Fixed end piece of a camera gimbal motor; it carries the stator and the rotor's bearings. Depths in mm below its top face.

- Two bearings, 21 outside, at depths 2.6–6.6 and 14–18; outer rings 19.2 inside.
- Stator core: bore 25, flat 12.05 from the axis at 22.5°, depths 8.25–16.3, torque 0.25 N m. Its end face is bare within 27.6.
- Coils reach up to 5.55, between 29 and 49 across.
- Rotor, 63 across, turns below 5.9.
- Ring-shaped circuit board, 49.1 to 60.7 across, depths 3.4–4.4, with four notches of radius 3.15 round the arm screws of the 44 circle. Three 1.5 leads rise from it at 45°, radius 27.2, 2 apart; a pull mustn't reach the winding.
- Gimbal arm: M3, 4 deep, on a 44 circle (0°, 90°…) and a 30 square.
- Encoder housing on top: bore 25, M2.5 on a 30 circle (0°, 90°…).
- Circlip room: 22.6 across, from 2.1 up.
- Camera: 15.2 N, 73 below the top.
- 86 °C; 3,000 a year.

Bearings and core must share one axis, so hub, both bearing seats and rim are turned in one chucking from 6061 bar. Ribs, threads and the flat are milled afterwards.

The seats are 20.99 mm, a light press for thin rings, with a 19.5 mm shoulder between them that touches only the outer rings. Outside, the hub is 24.95 mm with a flat at 12.0 that clocks the core. A 27.2 mm shoulder meets the core's bare steel.

The floor is 1 mm thick to save mass. Ribs 6 mm wide run from the hub to the arm screws and give 4.9 mm of thread, yet clear the coils by 0.65 mm.

The board's seat opens downward, so a pull on the leads presses the board home. Above it, a walled well of 4.2 × 6.8 mm lets the leads be potted. A 24.95 mm collar, 1.6 mm high, centres the housing, and its 23.3 mm bore lets the circlip spread.

The model, in FreeCAD:

```python
"""Base. Heights count up from the rotor's outer face; the top face, from which the brief counts depths, is at z = 22.7."""

import math
import FreeCAD as App
import Part
from FreeCAD import Vector

MOTOR_D = 63
BASE_Z = 17.8  # the running gap lies between rotor and base
BASE_TOP = 22.7
BASE_CHAMFER = 0.5
EDGE = 0.15  # broken edges at the seams
LEAD_IN = 0.3  # chamfer of every seat and spigot
EXIT_ANGLE = 45  # all wires leave on this side
MOUNT_THREAD = 3
BASE_CIRCLE = 44
BASE_SQUARE = 30
HOUSING_CIRCLE = 30  # the four housing screws
RIB_W = 6  # ribs that carry the threads
POCKET_R = 2.1  # inside corners of the pockets
FLOOR = 1  # above the pockets, which open downward
BEARING_D = 21
BEARING_W = 4
LOWER_BEARING_Z = 4.7
UPPER_BEARING_Z = 16.1
SHIM_Z = UPPER_BEARING_Z + BEARING_W
RELIEF_DEPTH = 0.15
SHEET_T = 0.35
SHEETS = 23  # the die counts them to a stack within 0.2 of its height
STACK = SHEETS * SHEET_T
STACK_Z = 6.4
STACK_TOP = STACK_Z + STACK
STATOR_BORE = 25
STATOR_FLAT = 12.05  # from the axis; it clocks the core and carries its torque
STATOR_ANGLE = 22.5  # of the flat and of one tooth
HUB_D = STATOR_BORE - 0.05  # the core is bonded on it
HUB_FLAT = STATOR_FLAT - 0.05
HUB_SHOULDER_D = 27.2
UNDERCUT_W = 0.5  # lets the last sheet seat on the shoulder
HUB_ROOT_D = 27.8
BEARING_SEAT = BEARING_D - 0.01  # 21 K6: a light press that spares the thin rings; they are bonded, as the warm hub grows off them
HUB_BORE = 19.5  # shoulder between the outer rings
CLIP_ROOM_D = 23.3  # the spread circlip needs 22.6
BASE_INSIDE = 59.4
HOUSING_PILOT = 25
COLLAR_D = HOUSING_PILOT - 0.05  # centres the housing, and with it the sensor
COLLAR_TOP = BASE_TOP + 1.6
WELL_X, WELL_L, WELL_W, WELL_R = 28, 4.2, 6.8, 1.3  # the phase leads are potted in it
WELL_WALL = 1.2
TERMINAL_SEAT_D, TERMINAL_SEAT_BORE = 61, 48.8
TERMINAL_TOP = 19.3
TERMINAL_PLAY = 0.15  # a side, round the four ribs that clock it
SCREW_D = 2.5


def polar(radius, angle, z=0):
    return Vector(radius * math.cos(math.radians(angle)), radius * math.sin(math.radians(angle)), z)


BASE_HOLES = [polar(BASE_CIRCLE / 2, 90 * k) for k in range(4)] + [polar(BASE_SQUARE / math.sqrt(2), 45 + 90 * k) for k in range(4)]
SCREW_HOLES = [polar(HOUSING_CIRCLE / 2, 90 * k) for k in range(4)]
TERMINAL_NOTCHES = BASE_HOLES[:4]
BASE_SECTION = [
    (BEARING_SEAT + 2 * LEAD_IN, LOWER_BEARING_Z), (HUB_D - 2 * LEAD_IN, LOWER_BEARING_Z), (HUB_D, LOWER_BEARING_Z + LEAD_IN),
    (HUB_D, STACK_TOP - UNDERCUT_W), (HUB_D - 2 * RELIEF_DEPTH, STACK_TOP - UNDERCUT_W), (HUB_D - 2 * RELIEF_DEPTH, STACK_TOP),
    (HUB_SHOULDER_D, STACK_TOP), (HUB_SHOULDER_D, BASE_Z), (MOTOR_D - 2 * EDGE, BASE_Z), (MOTOR_D, BASE_Z + EDGE),
    (MOTOR_D, BASE_TOP - BASE_CHAMFER), (MOTOR_D - 2 * BASE_CHAMFER, BASE_TOP), (COLLAR_D, BASE_TOP), (COLLAR_D, COLLAR_TOP - LEAD_IN),
    (COLLAR_D - 2 * LEAD_IN, COLLAR_TOP), (CLIP_ROOM_D, COLLAR_TOP), (CLIP_ROOM_D, SHIM_Z), (BEARING_SEAT + 2 * LEAD_IN, SHIM_Z),
    (BEARING_SEAT, SHIM_Z - LEAD_IN), (BEARING_SEAT, UPPER_BEARING_Z), (HUB_BORE, UPPER_BEARING_Z), (HUB_BORE, LOWER_BEARING_Z + BEARING_W),
    (BEARING_SEAT, LOWER_BEARING_Z + BEARING_W), (BEARING_SEAT, LOWER_BEARING_Z + LEAD_IN)]


def turned(points):
    """The solid of revolution with this half section of diameters and heights."""
    corners = [Vector(d / 2, 0, z) for d, z in points]
    return Part.Face(Part.makePolygon(corners + corners[:1])).revolve(Vector(0, 0, 0), Vector(0, 0, 1), 360)


def slot(start, end, width, height):
    """A bar with round ends about these two points."""
    way = (end - start).normalize()
    tip = way * (width / 2)
    side = Vector(-tip.y, tip.x, 0)
    outline = [
        Part.LineSegment(start - side, end - side),
        Part.Arc(end - side, end + tip, end + side),
        Part.LineSegment(end + side, start + side),
        Part.Arc(start + side, start - tip, start - side)]
    return Part.Face(Part.Wire([curve.toShape() for curve in outline])).extrude(Vector(0, 0, height))


def base_pocket():
    """The room between the hub and the rim, less a rib from the hub to each threaded hole.

    The rib on the wires' side widens and runs on to the rim, as the wall of the leads' well."""
    depth = BASE_TOP - FLOOR - BASE_Z
    hole, rim = polar(BASE_SQUARE / math.sqrt(2), EXIT_ANGLE), polar(MOTOR_D / 2, EXIT_ANGLE)
    pocket = Part.makeCylinder(BASE_INSIDE / 2, depth).cut(Part.makeCylinder(HUB_ROOT_D / 2, depth))
    pocket = pocket.cut([slot(h * 0.5, h, RIB_W, depth) for h in BASE_HOLES])
    pocket = pocket.cut(slot(hole, rim, WELL_W + 2 * WELL_WALL, depth)).removeSplitter()

    # upright edges at the feet of the ribs, and where the well's wall meets its rib and the rim
    well_end = polar(BASE_INSIDE / 2, EXIT_ANGLE, depth / 2)
    corners = []
    for edge in pocket.Edges:
        centre = edge.CenterOfMass
        if edge.BoundBox.ZLength > depth / 2:
            if math.hypot(centre.x, centre.y) < hole.Length or (centre - well_end).Length < WELL_W:
                corners.append(edge)
    pocket = pocket.makeFillet(POCKET_R, corners)
    return pocket.translated(Vector(0, 0, BASE_Z))


def lead_well():
    height = BASE_TOP - TERMINAL_TOP
    well = Part.makeBox(WELL_L, WELL_W, height, Vector(WELL_X - WELL_L / 2, -WELL_W / 2, TERMINAL_TOP))
    well = well.makeFillet(WELL_R, [e for e in well.Edges if e.BoundBox.ZLength > height / 2])
    return well.rotated(Vector(0, 0, 0), Vector(0, 0, 1), EXIT_ANGLE)


def terminal_seat():
    """The terminal board's seat; the ends of four ribs stand in it."""
    height = TERMINAL_TOP - BASE_Z
    ring = Part.makeCylinder(TERMINAL_SEAT_D / 2, height).cut(Part.makeCylinder(TERMINAL_SEAT_BORE / 2, height))
    ring = ring.cut([Part.makeCylinder(RIB_W / 2 + TERMINAL_PLAY, height, notch) for notch in TERMINAL_NOTCHES])
    return ring.translated(Vector(0, 0, BASE_Z))


base = turned(BASE_SECTION)

# ribbed underside
base = base.cut(base_pocket())

# flat for the core
flat = Part.makeBox(HUB_D, 2 * HUB_D, STACK_TOP - LOWER_BEARING_Z, Vector(HUB_FLAT, -HUB_D, LOWER_BEARING_Z))
base = base.cut(flat.rotated(Vector(0, 0, 0), Vector(0, 0, 1), STATOR_ANGLE))

# seat for the terminal board
base = base.cut(terminal_seat())
base = base.cut(turned([(TERMINAL_SEAT_D, BASE_Z), (TERMINAL_SEAT_D + 2 * LEAD_IN, BASE_Z), (TERMINAL_SEAT_D, BASE_Z + LEAD_IN)]))

# well for the phase leads
base = base.cut(lead_well())

holes = [Part.makeCylinder(MOUNT_THREAD / 2, COLLAR_TOP, hole) for hole in BASE_HOLES]
holes += [Part.makeCylinder(SCREW_D / 2, COLLAR_TOP, hole) for hole in SCREW_HOLES]
base = base.cut(holes)

result = base.removeSplitter()
Part.show(result)
```
